Guard a 46 mm propeller on a small diving vehicle, so that walls and hulls that it brushes against stay off its blade tips while it thrusts both ways in fresh or salt water. Three rods, 120 degrees apart, end 23.9 mm from the shaft's axis with tapped M2 holes facing outward, and the blades turn between 8 and 16 mm behind the plane of these rods. A knock of 100 N may land wholly on one rod's joint; 300 guards are needed each year.

A plain ring does this, and 300 a year is lathe work: I turn it from white acetal tube, which neither rusts nor swells much in water. The bore is 48 mm, 1 mm clear of the blade tips all round and 0.1 mm clear of the rods' ends, so the screws draw it up snugly.

It is 26 mm long: it starts 4 mm ahead of the rods and ends 22 mm behind them, about 6 mm past the blades. Both lips are rounded to 1.2 mm, since water enters from either end and a sharp edge would catch on lines.

The wall is 3 mm. If one M2 screw takes the whole knock, its hole bears 100 / (2 × 3) = 17 MPa, well within acetal's strength. The three 2.4 mm holes lie 4 mm from the front edge, where a screw head still sits clear of the rounded lip.

The part in build123d (millimetres):

```python
"""Duct. Its front edge lies on z = 0, 4 mm ahead of the plane of the rods (here struts), and z points back toward the blades.
DUCT_AT and STRUT_AT are both measured from a plane 15 mm ahead of that edge; only their difference counts here."""

from build123d import *

CLEAR = {2: 2.4, 3: 3.4}  # clearance holes
DUCT_D, DUCT_BORE, DUCT_L, DUCT_AT, DUCT_LIP_R = 54, 48, 26, 15, 1.2
STRUT_AT = 19
STRUT_ANGLES = (0, 120, 240)


def half_section(*corners, rounds=()):
    """The sketch of a turned piece from its corners (diameter, z), each with its chamfer if it has one; rounds are corners with a radius."""
    with BuildSketch(Plane.XZ) as section:
        with BuildLine():
            Polyline([(d / 2, z) for d, z, *_ in corners], close=True)
        make_face()
        for d, z, *edge in corners:
            if edge:
                chamfer(section.vertices().sort_by_distance((d / 2, z, 0))[0], edge[0])
        for d, z, r in rounds:
            fillet(section.vertices().sort_by_distance((d / 2, z, 0))[0], r)
    return section.sketch


def ring_section(inner_d, outer_d, z0, z1):
    return half_section((inner_d, z0), (outer_d, z0), (outer_d, z1), (inner_d, z1))


def radial(angle, r, z):
    """A place on a turned piece whose z points outward."""
    return Rot(0, 0, angle) * Pos(r, 0, z) * Rot(0, 90, 0)


def shroud(length):
    with BuildPart() as duct:
        revolve(ring_section(DUCT_BORE, DUCT_D, 0, length), Axis.Z)
        fillet(duct.edges().filter_by(GeomType.CIRCLE), DUCT_LIP_R)
    return duct.part


with BuildPart() as duct:
    add(shroud(DUCT_L))
    with Locations(*[radial(a, DUCT_D / 2, STRUT_AT - DUCT_AT) for a in STRUT_ANGLES]):
        Hole(CLEAR[2] / 2, 5)

result = duct.part
```
